Leads pass through cut openings in an aluminium plate inside a medical machine's cabinet. The machine shakes gently as it rolls, and the bare edges would wear the insulation. Design the edge protection for one opening.

- Opening: 56 × 146 mm, corner radius 14, through a plate 15.88 mm thick.
- Both edges of the opening must be covered, front and rear.
- Leads up to 7 mm thick lie against any side; keep at least 45 × 125 mm free.
- It goes in from the front before the leads are laid, and must not fall through.
- Dry indoor air; no load beyond the leads' own weight.
- 240 a year.

A closed sleeve protects all sides at once, and printing it from nylon powder needs no mould for 240 pieces. PA12 is smooth and tough enough for leads that rub lightly.

The sleeve is 55.6 × 145.6 mm outside, 0.2 mm smaller than the opening on each side, which leaves room for glue. Its wall is 2.3 mm and the free opening 51 × 141 mm.

A lip 2 mm thick reaches 2 mm over the plate's front face, so the liner can't fall through. At the rear it stands 2 mm beyond the plate and keeps the leads off that edge too. Both inner mouths are rounded to 1.5 mm, because a lead that turns sideways there would otherwise bear on a corner.

The model, in CadQuery:

```python
"""Window liner. Its lip lies on the plate's front face, z = 0; both mouths are rounded."""

import cadquery as cq

SLAB = 15.88
WINDOW = (56, 146)
WINDOW_R = 14
LINER_WALL = 2.5
LINER_LIP = 2


def rounded_block(grow, low, top):
    """The window's outline, grown all round, from z = low to z = top."""
    return (
        cq.Workplane("XY", origin=(0, 0, low))
        .rect(WINDOW[0] + 2 * grow, WINDOW[1] + 2 * grow)
        .extrude(top - low)
        .edges("|Z")
        .fillet(WINDOW_R + grow)
    )


liner = (
    rounded_block(-0.2, -SLAB - LINER_LIP, 0)
    .union(rounded_block(LINER_LIP, 0, LINER_LIP))
    .cut(rounded_block(-LINER_WALL, -SLAB - LINER_LIP - 1, LINER_LIP + 1))
)

# the edges of the opening at both ends
reach = (WINDOW[0] / 2 - LINER_WALL + 1, WINDOW[1] / 2 - LINER_WALL + 1)
mouths = cq.selectors.BoxSelector(
    (-reach[0], -reach[1], -SLAB - LINER_LIP - 1),
    (reach[0], reach[1], LINER_LIP + 1),
    boundingbox=True,
)
result = liner.faces("<Z or >Z").edges(mouths).fillet(1.5)
```
